A hoist motor stands on a crane trolley, over a box-section cross beam that is narrower than the motor. Two supports lie across the beam, one under each pair of feet.

- The beam is 250 mm wide with 24 mm corner radii, centred under the shaft, and its top is 320 mm below the shaft's axis. It may be welded to, but not drilled.
- The motor's axis is 250 mm above its feet. Shims of nominally 5 mm go under them.
- Each pair of feet has M20 bolts 203 mm either side of the axis. The feet reach 245 mm from the axis, and 45 mm past the bolts along the motor.
- Motor mass 420 kg; peak torque 450 N m.
- Bolts go in from below. The trolley shakes and travels.
- 40 pieces a year.

Height is the one exact size here: 320 − 250 − 5 = 65 mm. A solid S355 bar, 90 × 65 mm, gives it without any fabrication, so the part is sawn to length and drilled.

The 90 mm width supports the foot for 45 mm on each side of its bolt. The length of 520 mm runs 15 mm past the feet at both ends.

Two 22 mm holes, 406 mm apart, take the M20 bolts. They lie 78 mm outside the beam's edges, so the bolt heads can be reached from below. The holes are plain, and the shims under the feet bring the shaft into line.

Strength is no issue. A foot's share of weight and torque is about 1.6 kN, and 102 mm from the bolt to the edge of the beam's flat top gives about 3 MPa. The solid bar is there for its height, its stiffness and simple welding.

CAD program (build123d, mm):

```python
"""Motor bearer. It lies along z from one end; y is up, from the middle of its height."""

from types import SimpleNamespace as Sizes
from build123d import *

GAUGE = 3900  # between the girders' centres
CLEAR = {3: 3.2, 6: 6.6, 8: 9, 10: 11, 12: 13.5, 16: 17.5, 20: 22, 24: 26}
RUNWAY = Sizes(start=-6000, length=18000, plate=6000, width=400, flange=25, web=12, depth=1000, pitch=1500, stop=250, stop_high=650)
FLAG = Sizes(length=1000, ahead=900, high=120, top=40, t=6, clear=20)  # a travel switch over it slows its drive to a creep, so far ahead of the stop
BARS = Sizes(z=-330, offsets=(330, 400, 470, 540), width=24, high=40, slot=16, length=17400, arm=600, angle=60, t=6, hole=35)  # conductor bars
SIDE = Sizes(length=3400, depth=350, width=200, t=12, r=24, low=40, base=3000, window=190, notch=(60, 135, 25), sweep=25)
CLEAT = Sizes(width=25, t=20, length=150, screws=(25, 125), under=46)  # a sweep is screwed to two, and comes off to let the wheel roll out
GIRDER = Sizes(low=70, depth=1400, width=600, flange=20, box=550, web=8, over=135, end_t=12, stop=10870, stop_high=500, plates=5, web_plate=5000)
STIFFENER = Sizes(leg=75, t=6, length=5380, z=1050)
TAB = Sizes(first=-9400, count=13, width=60, high=120, wall=6, length=130, screws=(35, 95))
BRACKET = Sizes(width=60, wall=6, length=1910, bay=1750, pitch=1670)
FLOOR = Sizes(t=5, r=8, inner=325, outer=1535, toe=100, end=10800)  # inner, outer: from the girder's centre
FLOOR_Z = GIRDER.low + FLOOR.t
LAMP_ARM = Sizes(side=40, wall=3, length=300, y=450, xs=(-8050, -2700, 2700, 8050))
TROUGH = Sizes(width=200, high=60, t=4, start=1500, length=4100, y=-3320)
FRAME_TOP = SIDE.low + SIDE.depth
CROSS = Sizes(length=GAUGE - SIDE.width, left=-1380, deck=-760, right=1150, flange=100, t=10, shallow=240)
SHEAVE_BEAM = Sizes(x=-445, width=150, wall=12)
GIRT_WIDTH = 250
DECK = Sizes(left=-1750, width=4200, t=5)
GUARD = Sizes(leg=50, t=5, high=650, toe=100, posts=5, drum_x=1350)
TRAY = Sizes(x=-640, width=120, high=50, t=4)
DRUM = Sizes(x=1000, z=710, d=508, wall=25, half=1550, groove_r=10, pitch=23, turns=32, first=230, flange=580, flange_t=25, disc_t=20, disc_y=1460)
STAGES = [Sizes(module=3, pinion=20, wheel=99, face=(-30, 30), teeth=(-35, 35), bore=60, key=50),
          Sizes(module=4, pinion=18, wheel=95, face=(-130, -40), teeth=(-135, -30), bore=90, key=80),
          Sizes(module=6, pinion=18, wheel=79, face=(-30, 130), teeth=(-40, 135), bore=160, key=140)]
SHAFT_XS = [-sum(s.module * (s.pinion + s.wheel) / 2 for s in STAGES[k:]) for k in range(4)]  # from the output shaft
MOTOR_X = DRUM.x + SHAFT_XS[0]
MOTOR = Sizes(high=250, d=480, long=790, shaft=65, shaft_length=140, across=406, along=349, first=168, foot=30, watts=37000, rpm=1170, key=125)  # IEC 250M
BEARER = Sizes(length=520, width=90)
MOTOR_SHIM = Sizes(side=80, t=5)  # picked on assembly to bring the motor in line with the gearbox
NEST = Sizes(x=-130, z=580, r=130, foot=(100, 660, 20), feet=(SHEAVE_BEAM.x, 250), bolt_y=290, lug_t=20, lug_top=500)
FESTOON = Sizes(y=450, fence=720, arm=320, angle=50, t=5, start=-10000, end=10850, fixed=10100, loops=10, clamp=15, track=40, saddle=60, drop=185, slot=(65, 35))
EARTH = Sizes(d=7, t=2, barrel=(12, 27), axis=5.5, on_pad=(174, 45), on_stand=(40, 600))  # a 16 mm2 wire and its lug bond the steelwork
PLINTH = Sizes(high=140, flange=60, t=10, length=2900, ys=(-3500, -3170))
CABINET = Sizes(x=-400, width=2000, high=1000, deep=330, wall=2, rim=25, boss=20, foot=25, glands=82)
RESISTOR = Sizes(x=1050, width=600, high=700)
DISCONNECT = Sizes(x=6950, y=TROUGH.y - TROUGH.width / 2, size=(300, 460, 190), z=1010, stand=(120, 40, 8), stand_high=1200)
EAR = 12  # from a device's case to its screws
UP = (Align.CENTER, Align.CENTER, Align.MIN)
SIDES = (-1, 1)


def rod(d, start, end, mode=Mode.ADD):
    """A cylinder from one point to another."""
    way = Vector(end) - Vector(start)
    with Locations(Plane(origin=start, z_dir=way)):
        Cylinder(d / 2, way.length, align=UP, mode=mode)


def bar(section, length, holes=()):
    """A sawn length of an angle, channel, box section or solid bar along z. holes: (diameter, from, to)."""
    w, h, wall = section["w"], section["h"], section.get("wall")
    with BuildPart() as stock:
        with BuildSketch():
            if section["type"] == "box":
                RectangleRounded(w, h, section["r"])
                RectangleRounded(w - 2 * wall, h - 2 * wall, section["r"] - wall, mode=Mode.SUBTRACT)
            elif section["type"] == "rect":
                Rectangle(w, h)
            else:
                corner = (Align.MIN if section["type"] == "angle" else Align.CENTER, Align.MIN)
                Rectangle(w, h, align=corner)
                with Locations((wall if section["type"] == "angle" else 0, wall)):
                    Rectangle(w - (wall if section["type"] == "angle" else 2 * wall), h, align=corner, mode=Mode.SUBTRACT)
        extrude(amount=length)
        for hole in holes:
            rod(*hole, Mode.SUBTRACT)
    return stock.part


def angle(leg, wall):
    return {"type": "angle", "w": leg, "h": leg, "wall": wall}


def channel(w, h, wall):
    return {"type": "channel", "w": w, "h": h, "wall": wall}


def hollow(w, h, wall):
    return {"type": "box", "w": w, "h": h, "wall": wall, "r": 2 * wall}


TAB_SCREW_X = 5
BEARER_HIGH = DRUM.z - MOTOR.high - MOTOR_SHIM.t - FRAME_TOP
SAWN = {
    "conductor_arm": (angle(BARS.angle, BARS.t), BARS.arm, [(CLEAR[8], (BARS.hole, 0, z - RUNWAY.web / 2), (BARS.hole, BARS.t, z - RUNWAY.web / 2)) for z in BARS.offsets]),
    "web_stiffener": (angle(STIFFENER.leg, STIFFENER.t), STIFFENER.length, []),
    "flag": ({"type": "angle", "w": FLAG.top, "h": FLAG.high, "wall": FLAG.t}, FLAG.length, []),
    "sweep_cleat": ({"type": "rect", "w": CLEAT.width, "h": CLEAT.t}, CLEAT.length, [(12, (0, CLEAT.t / 2, z), (0, -CLEAT.t / 2, z)) for z in CLEAT.screws]),
    "tab": (hollow(TAB.width, TAB.high, TAB.wall), TAB.length, [(CLEAR[10], (TAB_SCREW_X, TAB.high / 2, z), (TAB_SCREW_X, TAB.high / 2 - TAB.wall, z)) for z in TAB.screws]),
    "festoon_arm": (angle(FESTOON.angle, FESTOON.t), FESTOON.arm, [(CLEAR[10], (30, 0, z), (30, FESTOON.t, z)) for z in (*TAB.screws, FESTOON.y - GIRDER.width / 2 + TAB.length)]),
    "bracket": (hollow(BRACKET.width, GIRDER.low, BRACKET.wall), BRACKET.length, []),
    "lamp_arm": (hollow(LAMP_ARM.side, LAMP_ARM.side, LAMP_ARM.wall), LAMP_ARM.length, []),
    "trough": (channel(TROUGH.width, TROUGH.high, TROUGH.t), TROUGH.length, []),
    "truck_tray": (channel(160, TRAY.high, TRAY.t), 4450, []),
    "trolley_tray": (channel(TRAY.width, TRAY.high, TRAY.t), GAUGE + 100, []),
    "plinth": (channel(PLINTH.high, PLINTH.flange, PLINTH.t), PLINTH.length, []),
    "disconnect_stand": (channel(*DISCONNECT.stand), DISCONNECT.stand_high,
                         [(8, (x, 0, z), (x, DISCONNECT.stand[2], z)) for x, z in (EARTH.on_stand, *[(0, DISCONNECT.z - FLOOR_Z + s * (DISCONNECT.size[1] / 2 + EAR)) for s in SIDES])]),
    "cross_channel": (channel(SIDE.depth, CROSS.flange, CROSS.t), CROSS.length, []),
    "deck_channel": (channel(CROSS.shallow, CROSS.flange - 15, CROSS.t), CROSS.length, []),
    "guard_post": (angle(GUARD.leg, GUARD.t), GUARD.high, []),
    "guard_rail": (angle(GUARD.leg, GUARD.t), DECK.width, []),
    "guard_return": (angle(GUARD.leg, GUARD.t), CROSS.deck - DECK.left - GUARD.leg, []),
    "drum_guard": (angle(GUARD.leg, GUARD.t), GAUGE + GUARD.leg, []),
    "motor_bearer": ({"type": "rect", "w": BEARER.width, "h": BEARER_HIGH}, BEARER.length,
                     [(CLEAR[20], (0, BEARER_HIGH / 2, z), (0, -BEARER_HIGH / 2, z)) for z in (BEARER.length / 2 + s * MOTOR.across / 2 for s in SIDES)]),
}
for folder, width, x in (("sheave_beam", SHEAVE_BEAM.width, NEST.feet[0] - SHEAVE_BEAM.x), ("girt", GIRT_WIDTH, NEST.feet[1] - MOTOR_X)):
    SAWN[folder] = (hollow(width, SIDE.depth, SHEAVE_BEAM.wall), CROSS.length,
                    [(12, (-x, SIDE.depth / 2, z), (-x, SIDE.depth / 2 - SHEAVE_BEAM.wall, z)) for z in (CROSS.length / 2 + s * NEST.bolt_y for s in SIDES)])
FOOT_XS = [unit.x + s * (unit.width / 2 + CABINET.foot) for unit in (CABINET, RESISTOR) for s in SIDES]
for folder, way in (("back_plinth", 1), ("front_plinth", -1)):
    SAWN[folder] = (*SAWN["plinth"][:2], [(10, (way * -PLINTH.high / 2, 35, x + PLINTH.length / 2), (way * (PLINTH.t - PLINTH.high / 2), 35, x + PLINTH.length / 2)) for x in FOOT_XS])

result = bar(*SAWN['motor_bearer'])
```
